In each end of a robot's drive rod, two 32008 taper roller bearings sit back to back on a 40 mm pin, with a nominal 6 mm between their inner rings. This part fills that gap and decides how tightly the bearings run: they should end up with 0.03 mm of preload. An M12 screw clamps the whole stack with about 40 kN. The inner rings' facing ends are 47 mm across, and the rod's bore around the gap is 62 mm. That bore runs through a shoulder, nominally 6 mm wide, and the outer rings are pressed into the rod against its two sides. Bearings vary by more than the preload from one pair to the next. 2,000 a year.

Because the bearings vary, no fixed length gives the right preload. The spacer is turned from tube a little long, and both faces are then ground to the length its own measured pair asks for, nominally 6 mm. The pair is measured with its outer rings pressed into their own rod, because the shoulder's width and the squeeze of the press fit also shift the inner rings. The spacer is ground 0.03 mm shorter than the gap between the inner rings when the play is just gone. Once it is in, the fitter just tightens the screw fully, with nothing to adjust by feel.

The outside is 47 mm, to match the ends of the inner rings. That uses all of their face and stays clear of rollers and rod. The bore is 40.2 mm, so it slides on the pin without taking part in the fit.

The ring's face has about 465 mm², so 40 kN presses on it with 86 MPa. C45 bears that without setting, which would lose the preload, and it grinds cleanly.

The model, in build123d:

```python
"""Fork spacer."""

from collections import namedtuple
from build123d import *

Taper = namedtuple("Taper", "bore od width cone cup roller angle lean apex")
FORK_BEARING = Taper(40, 68, 19, 19, 14.5, 6.6, 13.9, 12.4, -114)  # 32008
EYE_BEARING = Taper(30, 55, 17, 17, 13, 5.9, 16, 14.1, -77)  # 32006
LINK_CUPS = (99, 128)
EYE_CUPS = (29, 33)
FORK_CUP = 3


def turned(profile):
    """A solid of revolution about z, from corners (diameter, z)."""
    with BuildPart() as part:
        with BuildSketch(Plane.XZ):
            Polygon(*[(d / 2, z) for d, z in profile], align=None)
        revolve(axis=Axis.Z)
    return part.part


def ring(bore, d, low, high):
    return turned([(bore, low), (d, low), (d, high), (bore, high)])


FORK_SPACER, EYE_SPACER, LINK_SPACER = ((bearing.bore + 0.2, bearing.bore + 7, cups[1] - cups[0]) for bearing, cups in ((FORK_BEARING, (-FORK_CUP, FORK_CUP)), (EYE_BEARING, EYE_CUPS), (FORK_BEARING, LINK_CUPS)))


def spacer(bore, d, length):
    return ring(bore, d, 0, length)


result = spacer(*FORK_SPACER)
```
